- Pads and closes one end of an air-filled track cell: it fills the 40 mm between the bladder's flat end and the cell's outer face.
- Datum: inside corner of the channel that holds the cell's foot, at its heel side; X toward the toe, H up from the channel's floor.
- Channel: 242 wide inside, walls 46 high.
- Heel and toe sheets are bonded to the part's edges. Their inner faces lie on lines that pass through X -40 and X 211 at H 0, and lean 33 degrees toward the toe. They stop 13 short of the cell's outer face.
- A flat rubber sole is bonded on at H 420.
- The cell must be able to fold over a rock near its foot without tearing this end.
- Under water it should add float and not soak.
- 66 a year; no tooling money.

Closed-cell foam floats, doesn't soak and gives way over a rock. With no money for a mould, I rout it from 40 mm slab.

The outline is the leaning shape between the two sheets, from the channel's floor to the sole, with 3 mm corners. At H 0 the heel sheet's line lies outside the channel, so the heel edge is cut back upright, 1 mm inside the channel's wall, up to H 64. There it rejoins the slope, above the wall's top.

A plain slab would be stiff where the cell must fold. So the outer face has eight grooves at 33 pitch, which leave seven rounded ribs in the part nearest the foot. Each groove is 13 deep and leaves 27 of foam over the bladder. The grooves end where the sheets' edges do, so they don't break the bond. Crests have 13 radii and roots 4, so a fold doesn't start a tear and a small ball cutter can reach.

Above H 261 the face stays plain to the sole, where wear is hardest.

The model, in OpenSCAD:

```openscad
// Port cell end. The brief's X is x + 108 and its H is y - 50; z = 0 lies on the bladder's end.
//
// The cap is the brief's channel, and the panels are its heel and toe sheets.

$fn = 96;

TREAD = 36;  // how high the track's running face lies over its chain's pins, where y = 0
CONNECTOR_T = 10;
CELL_L = 255;
RAKE = 33;
ROOT_Z = 85;
PANEL_T = 1.5;
SOLE_Z = 470;
RIBS = 7;
RIB_Z = 80;
RIB_PITCH = 33;
RIB_R = 13;
RIB_ROOT_R = 4;
END_T = 40;
END_CORNER = 3;
CAP_X = 13;
CAP_Z = TREAD + CONNECTOR_T;
CAP_L = 250;
CAP_T = 4;
CAP_PLAY = 1;
FOOT_Z = CAP_Z + CAP_T;

ARC_STEPS = 24;
eps = 1;

function raked(z) = (z - ROOT_Z) * tan(RAKE);

// (x, z) on the toe or the heel face, or so far inside it.
function cell_corner(way, z, inside = 0) =
    [raked(z) + way * (CELL_L / 2 - inside / cos(RAKE)), z];

// The outline that lies inside a cell's panels, drawn in x and y; its heel is cut back to stand in the cap.
module cell_section(corner) {
    back = CAP_X - CAP_L / 2 + CAP_T + CAP_PLAY;
    knee = ROOT_Z + (back - cell_corner(-1, ROOT_Z, PANEL_T)[0]) / tan(RAKE);
    offset(r = corner) offset(delta = -corner)
        polygon([
            cell_corner(1, FOOT_Z, PANEL_T),
            cell_corner(1, SOLE_Z, PANEL_T),
            cell_corner(-1, SOLE_Z, PANEL_T),
            [back, knee],
            [back, FOOT_Z]
        ]);
}

RIB_ANGLE = asin(RIB_PITCH / 2 / (RIB_R + RIB_ROOT_R));  // from a crest to where its round meets the groove's
GROOVES = [for (k = [0 : RIBS]) RIB_Z + (k - 0.5) * RIB_PITCH];

// One groove about y, from the crest before it to just short of the crest after it.
function groove(y) =
    let (
        crest_z = END_T - RIB_R,
        root_z = crest_z + (RIB_R + RIB_ROOT_R) * cos(RIB_ANGLE),
        step = RIB_ANGLE / ARC_STEPS
    )
    concat(
        [for (i = [0 : ARC_STEPS - 1]) let (a = i * step)
            [y - RIB_PITCH / 2 + RIB_R * sin(a), crest_z + RIB_R * cos(a)]],
        [for (i = [0 : ARC_STEPS - 1]) let (a = RIB_ANGLE - 2 * i * step)
            [y - RIB_ROOT_R * sin(a), root_z - RIB_ROOT_R * cos(a)]],
        [for (i = [0 : ARC_STEPS - 1]) let (a = i * step - RIB_ANGLE)
            [y + RIB_PITCH / 2 + RIB_R * sin(a), crest_z + RIB_R * cos(a)]]
    );

// The end's thickness along the cell, drawn in y and z.
module ribbed_profile() {
    first = GROOVES[0] - RIB_PITCH / 2;
    last = GROOVES[RIBS] + RIB_PITCH / 2;
    polygon(concat(
        [for (y = GROOVES) each groove(y)],
        [
            [last, END_T],
            [SOLE_Z + eps, END_T],
            [SOLE_Z + eps, -eps],
            [first, -eps]
        ]
    ));
}

// Port end, bonded between the panels. It lies on its inner face, with the sole toward +y. The grooves let the cell fold over a rock.
module cell_end() {
    intersection() {
        linear_extrude(END_T + eps) cell_section(END_CORNER);
        rotate([90, 0, 90])
            linear_extrude(4 * CELL_L, center = true) ribbed_profile();
    }
}

cell_end();
```
